- The rail onto which a drone's camera slides, and from which it hangs.
- Datum: centre of the camera post, x across, y to the rear. The camera comes off toward -y.
- Post above: 5 mm bosses with pilot holes for 2.2 mm screws at (±14, -20) and (±14, 33).
- Camera's hooks: 44.6 mm between their walls and 38.7 between their lips, which rest on the rail's top face from y = -12 to 24.
- Latch: a sprung barb 8 mm wide and 5 long rises 1 mm into the rail from below. Its upright face is at y = -22 when the camera is home.
- Camera's stop: the inside of its housing's front wall, on both sides of the latch from x = ±10 outward. It is at y = -27.93 when the camera is home.
- A contact block, 16 × 5 mm, is held in the rail at y = 14.
- Load: 0.4 kg at 3 g, any direction.
- Slid on and off by hand, often without looking. One per aircraft, 1,000 a year.

Every neighbour meets this part in one plane, so it is a flat plate, laser-cut from 1.52 mm aluminium 5052. Anodising hardens the edges that the hooks rub.

A width of 44 mm leaves 0.3 mm beside each hook wall and gives the lips about 2.6 mm to rest on. The plate runs from y = -27.9 to 38, past the hooks and the screws at both ends. Its front edge stops the camera's front wall, which stands 0.03 mm ahead of it, and so keeps the camera from sliding on to the rear. Its front corners are cut back 4 mm, since they enter the camera's housing first and must find their way in.

The latch window is 10 × 8 mm. Its front edge lies 0.15 mm ahead of the barb, so the camera can hardly shift once caught. A close-fitting hole holds the contact block.

Two larger windows take out unused metal. Beside the wider one, 6 mm of plate remains under each hook.

The model, in CadQuery:

```python
"""Gimbal rail."""

import cadquery as cq

SHEET_MID = 1.52
CLEAR = {2: 2.2, 2.2: 2.4, 2.5: 2.7, 2.9: 3.2, 3: 3.2, 4: 4.3}
SLIDE_SCREWS = [(x, y) for x in (-14, 14) for y in (-20, 33)]
SLIDE_W = 44
SLIDE_FRONT = -27.9
SLIDE_REAR = 38
CONTACT_Y = 14
CONTACT_BLOCK = (16, 5, 4)
BARB_W = 8
BARB_Y = -22

thickness = SHEET_MID


def window(y, width, height, radius):
    return (
        cq.Workplane("XY")
        .center(0, y)
        .rect(width, height)
        .extrude(thickness)
        .edges("|Z")
        .fillet(radius)
    )


def gimbal_rail():
    return (
        cq.Workplane("XY", origin=(0, SLIDE_FRONT, 0))
        .box(SLIDE_W, SLIDE_REAR - SLIDE_FRONT, thickness, centered=(True, False, False))
        .edges("|Z and <Y")
        .chamfer(4)
        .edges("|Z and >Y")
        .fillet(3)
        .cut(window(BARB_Y - 0.15 + 8 / 2, BARB_W + 2, 8, 0.5))
        .cut(window(CONTACT_Y, CONTACT_BLOCK[0] + 0.2, CONTACT_BLOCK[1] + 0.2, 0.5))
        .cut(window(-1, 32, 18, 5))
        .cut(window(27, 19, 14, 5))
        .faces(">Z")
        .workplane(origin=(0, 0, 0))
        .pushPoints(SLIDE_SCREWS)
        .hole(CLEAR[2.2])
    )


result = gimbal_rail()
```
